The body is the core of a pneumatic tamper: it carries the cylinder below and the handle's hollow guide shaft and cowl above, and leads air at up to 6.9 bar from the shaft to the cylinder. Measured down from the cylinder's upper end, which seats in it, the cylinder has a 60.8 mm collar to 12 mm with a 58 x 2 mm O-ring on a 58 mm root at 4 to 7 mm, a 59 mm neck that takes the air, an M64 x 1.5 thread from 84 to 108 mm, and a 65.8 mm nose with a 61 x 3 mm O-ring on a 61 mm root at 113 to 117 mm. The shaft's end is 28.05 mm thick with a 14 mm bore, a 28 x 5 mm buffer ring lies round it under the handle, and the cowl, 85 mm inside, overlaps the body by 45 mm and pulls up with as much as 35 kN (estimated) on two 10 mm cross pins, 39 mm off the axis and 36 mm above its lip; 400 a year, used in rain and mud.

One piece of 42CrMo4 takes the pull of the pins and the cylinder's thread. It is turned, milled, drilled and blackened: 84.9 mm across and 171 mm long.

The cylinder's bores are 66 mm at the mouth and 61 mm at the floor, which squeezes the O-rings by 17 and 25%. Between them a gallery 73 mm wide feeds the neck.

Air from the shaft enters a chamber 7 mm above the cylinder's floor. Two 7 mm drillings lead it outwards and two more lead it down the wall to the gallery, 2 × 38.5 = 77 mm² in all. Their open ends are tapped M8 x 1 for plugs, sunk 2 mm so that the cowl passes.

The shaft is pressed 32.5 mm deep into a 28 mm bore. A 42 mm recess on top holds the buffer ring. Round-bottomed grooves take the pins, and a groove 6 mm wide vents and drains the cowl. Flats 78 mm apart serve for tightening.

CAD program (OpenSCAD, mm):

```openscad
// Body. Z runs up from its mouth; the cylinder's upper end, from which the brief measures down, seats at z = 120.

$fn = 96;
eps = 0.01;

SLIP = 0.1;
FINE = 1.5;  // pitch of the fine threads
STEP_Z = 74;
HEAD_L = 24;
STROKE = 60;
CYLINDER_L = STEP_Z + HEAD_L + STROKE;
MOUTH_D = 66;
NOSE_OUT = 38;
CYLINDER_THREAD = 64;  // M64 x 1.5: the cylinder's 15 turns are stronger than its own wall
COLLAR_BORE = 61;
COWL_BORE = 85;
BODY_L = 171;
BODY_AF = 78;
BODY_FLAT_L = 38;
BODY_D = COWL_BORE - SLIP;
FLOOR_Z = CYLINDER_L - NOSE_OUT;
MOUTH_L = 10;
BODY_RELIEF = [65, 37, 42];  // diameter, start, end
GALLERY = [73, 94, 104];
SHAFT_BORE = 28;  // the shaft is pressed in at its full section, down to the step
SOCKET_Z = 136;
CHAMBER_D = 24;
CHAMBER_Z = 127;
BUFFER_SEAT_D = 42;
BUFFER_SEAT_Z = BODY_L - 2.5;
DRAIN_W = 6;  // vents and drains the cowl, and comes out under its lip
DRAIN_DEPTH = 2;
DRAIN_Z = 122;
DUCT_D = 7;  // air drillings from the shaft to the gallery
DUCT_R = 36;
DUCT_Z = 131;
PLUG_D = 8;
PLUG_TAP_L = 14;
PLUG_SINK_D = 9;  // a plug that binds early still clears the cowl
PLUG_SUNK = 2;
PIN_D = 10;
PIN_R = 39;
PIN_Z = 162;

// Outlines are rows of diameter, height and, where there is one, chamfer.
BODY_OUTSIDE = [[BODY_D, 0, 0.5], [BODY_D, BODY_L, 1]];
BODY_SOCKET = [
    [BUFFER_SEAT_D, BODY_L, 0.5],
    [BUFFER_SEAT_D, BUFFER_SEAT_Z],
    [SHAFT_BORE, BUFFER_SEAT_Z, 0.5],
    [SHAFT_BORE, SOCKET_Z],
    [CHAMBER_D, SOCKET_Z],
    [CHAMBER_D, CHAMBER_Z]
];

function point(row) = [row[0] / 2, row[1]];

// The rows as plain points, each chamfer as two.
function chamfered(rows) =
    let (n = len(rows))
    [for (k = [0 : n - 1])
        let (p = point(rows[k]), size = rows[k][2])
        each len(rows[k]) < 3 ? [p] :
            [for (near = [rows[(k + n - 1) % n], rows[(k + 1) % n]])
                let (way = point(near) - p)
                p + size * way / norm(way)]];

// Revolves the outline, given as diameters and heights, about Z.
module turned(rows) {
    rotate_extrude() polygon(chamfered(rows));
}

function drill_point(d) = d / 2 / tan(59);

// From the floor down to the mouth.
function body_bore(thread) =
    let (core = thread - FINE)
    [
        [0, FLOOR_Z],
        [COLLAR_BORE, FLOOR_Z],
        [COLLAR_BORE, GALLERY[2] + 4],
        [core, GALLERY[2] + 1],
        [core, BODY_RELIEF[2]],
        [thread, BODY_RELIEF[2]],
        [thread, MOUTH_L + (MOUTH_D - thread) / 2],
        [MOUTH_D, MOUTH_L],
        [MOUTH_D, 0, 1]
    ];

// A drilling down from the origin, with its plug's tapping and sink.
module duct(depth) {
    turned([
        [PLUG_SINK_D, eps],
        [PLUG_SINK_D, -PLUG_SUNK],
        [PLUG_D, -PLUG_SUNK - drill_point(PLUG_SINK_D - PLUG_D)],
        [PLUG_D, -PLUG_TAP_L],
        [DUCT_D, -PLUG_TAP_L],
        [DUCT_D, -depth],
        [0, -depth - drill_point(DUCT_D)],
        [0, eps]
    ]);
}

module spanner_flats() {
    for (side = [-1, 1])
        translate([side * BODY_AF, 0, (BODY_FLAT_L - eps) / 2])
            cube([BODY_AF, 2 * BODY_AF, BODY_FLAT_L + eps], center = true);
}

// down the wall, and across to meet it
module ducts() {
    for (turn = [60, 120])
        rotate([0, 0, turn]) {
            translate([DUCT_R, 0, BODY_L])
                duct(BODY_L - GALLERY[1] - 2);
            translate([-BODY_D / 2, 0, DUCT_Z])
                rotate([0, -90, 0])
                    duct(BODY_D / 2 + DUCT_R);
        }
}

// grooves for the cowl's pins
module pin_grooves() {
    for (side = [-1, 1])
        translate([side * PIN_R, 0, PIN_Z])
            rotate([90, 0, 0])
                linear_extrude(height = 2 * BODY_D, center = true)
                    hull() {
                        circle(d = PIN_D);
                        translate([side * PIN_D, 0]) circle(d = PIN_D);
                    }
}

// the drain, down the side and across the top
module drain() {
    translate([0, BODY_D / 2 + eps, 0])
        rotate([90, 0, 0]) {
            linear_extrude(height = DRAIN_DEPTH + eps)
                hull()
                    for (z = [DRAIN_Z, BODY_L])
                        translate([0, z]) circle(d = DRAIN_W);
            translate([0, BODY_L, 0])
                cylinder(d = DRAIN_W, h = (BODY_D - BUFFER_SEAT_D) / 2 + 1 + eps);
        }
}

module body() {
    difference() {
        turned(concat(BODY_OUTSIDE, BODY_SOCKET, [[0, CHAMBER_Z]], body_bore(CYLINDER_THREAD)));
        for (groove = [BODY_RELIEF, GALLERY])
            translate([0, 0, groove[1]])
                cylinder(d = groove[0], h = groove[2] - groove[1]);
        spanner_flats();
        ducts();
        pin_grooves();
        drain();
    }
}

body();
```
